Current for a van's instrument lamps, under 1 A, leaves the rotating wiper of a dimmer through this fixed part and goes up to a 2.5 mm terminal rivet. With the rivet's seat in the base as datum, the rivet is 14.6 mm from the dimmer's axis, and a flat pad lies 14.6 mm below, where the wiper presses with 1.3 N at 4.5 mm radius over 280 degrees. A 2.6 mm pivot turns on the axis, a live resistor ring of 5.8 mm inner radius surrounds the pad with a 3.4 mm gap toward the rivet, and a channel in the wall, 3.2 mm wide, ends at 9.6 mm radius; the yearly need is 150,000.

Slip ring, lead and terminal eye are one pressing, which saves two joints. It is 0.5 mm C260 brass from a progressive die, with the lead bent to a Z.

The ring is 10.8 mm across with a 3.6 mm hole. It gives the wiper a track on both sides of the 4.5 mm radius, leaves 0.5 mm round the pivot, and lies 0.4 mm from the resistor ring when both are centred.

The lead is 3 mm wide, so it passes the gap in the resistor ring with 0.2 mm on each side, and fits the channel with 0.1 mm. Its 1.5 mm² is ample for 1 A. It runs out to the wall, climbs 14.6 mm in the channel and turns outward to a 6 mm eye with a 2.6 mm hole. The bends have an inner radius of one thickness.

The rivet holds the upper end, and the wiper's force keeps the ring down on its pad.

CAD program (FreeCAD, mm):

```python
"""Dimmer contact.

The origin is on the dimmer's axis, 4 mm above the rivet's seat; X points to the rivet and Z up.
"""

from math import cos, radians, sin, sqrt, tan

import FreeCAD as App
import Part
from FreeCAD import Vector

BOSS_END = -22.8
WELL_FLOOR = -21
FOOT_Z = -4
RIVET_R = 14.6
RIVET_HOLE = 2.6
COIL_R = 7.3
FORMER_D = 2.6
WIRE = 0.2
COIL_H = FORMER_D + 2 * WIRE
COIL_TOP = WELL_FLOOR + COIL_H
WIPER_T = 0.25
WIPER_SLOPES = 5, 8  # the short prong is the steeper, so that its ring lies below the coil's top and 0.4 clear of the long prong
WIPER_KNEE = -4.4
PRONG_Y = 2.9
TRACK_R = 4.5
DOME_H = 0.2
DOMES = [(sqrt(r**2 - PRONG_Y**2), y) for r, y in ((COIL_R, -PRONG_Y), (TRACK_R, PRONG_Y))]
COIL_DROP, RING_DROP = ((x - WIPER_KNEE) * tan(radians(slope)) + DOME_H + WIPER_T for (x, _), slope in zip(DOMES, WIPER_SLOPES))
ROTOR_Z = COIL_TOP + COIL_DROP
RING_D, RING_HOLE, LINK_W, LINK_R, EYE_D, CONTACT_T, CONTACT_BEND = 10.8, 3.6, 3, 9.3, 6, 0.5, 0.5
PAD_Z = ROTOR_Z - RING_DROP - CONTACT_T


def strip(low, high, thickness, bend):
    """A strip from the bottom of the well, up its wall, to a rivet, with the inner radius bend.

    It is over-long and over-wide, to be trimmed to the outline of the link.
    """
    outer = bend + thickness

    def point(x, z):
        return Vector(x, -RING_D, z)

    def quarter(x, z, radius, start):
        """The points of a quarter circle about (x, z), anticlockwise from the angle start."""
        angles = [radians(start + a) for a in (0, 45, 90)]
        return [point(x + radius * cos(a), z + radius * sin(a)) for a in angles]

    # centres of the two bends
    foot = LINK_R - thickness / 2 - bend, low + outer
    head = LINK_R + thickness / 2 + bend, high - bend

    foot_outer = quarter(*foot, outer, -90)
    foot_inner = quarter(*foot, bend, -90)
    head_outer = quarter(*head, outer, 90)
    head_inner = quarter(*head, bend, 90)

    start_low = point(-RING_D, low)
    start_high = point(-RING_D, low + thickness)
    end_low = point(RIVET_R + EYE_D, high)
    end_high = point(RIVET_R + EYE_D, high + thickness)

    curves = [
        Part.LineSegment(start_low, foot_outer[0]),
        Part.Arc(*foot_outer),
        Part.LineSegment(foot_outer[2], head_inner[2]),
        Part.Arc(*reversed(head_inner)),
        Part.LineSegment(head_inner[0], end_low),
        Part.LineSegment(end_low, end_high),
        Part.LineSegment(end_high, head_outer[0]),
        Part.Arc(*head_outer),
        Part.LineSegment(head_outer[2], foot_inner[2]),
        Part.Arc(*reversed(foot_inner)),
        Part.LineSegment(foot_inner[0], start_high),
        Part.LineSegment(start_high, start_low),
    ]
    profile = Part.Wire([curve.toShape() for curve in curves])
    return Part.Face(profile).extrude(Vector(0, 2 * RING_D, 0))


# outline of the link, seen from above
centre = Vector(0, 0, BOSS_END)
rivet = Vector(RIVET_R, 0, BOSS_END)
outline = Part.makeCylinder(RING_D / 2, -BOSS_END, centre).multiFuse([
    Part.makeBox(RIVET_R, LINK_W, -BOSS_END, Vector(0, -LINK_W / 2, BOSS_END)),
    Part.makeCylinder(EYE_D / 2, -BOSS_END, rivet),
])
outline = outline.cut(Part.makeCylinder(RING_HOLE / 2, -BOSS_END, centre))
outline = outline.cut(Part.makeCylinder(RIVET_HOLE / 2, -BOSS_END, rivet)).removeSplitter()

link = strip(PAD_Z, FOOT_Z, CONTACT_T, CONTACT_BEND).common(outline).removeSplitter()

result = link
Part.show(result)
```
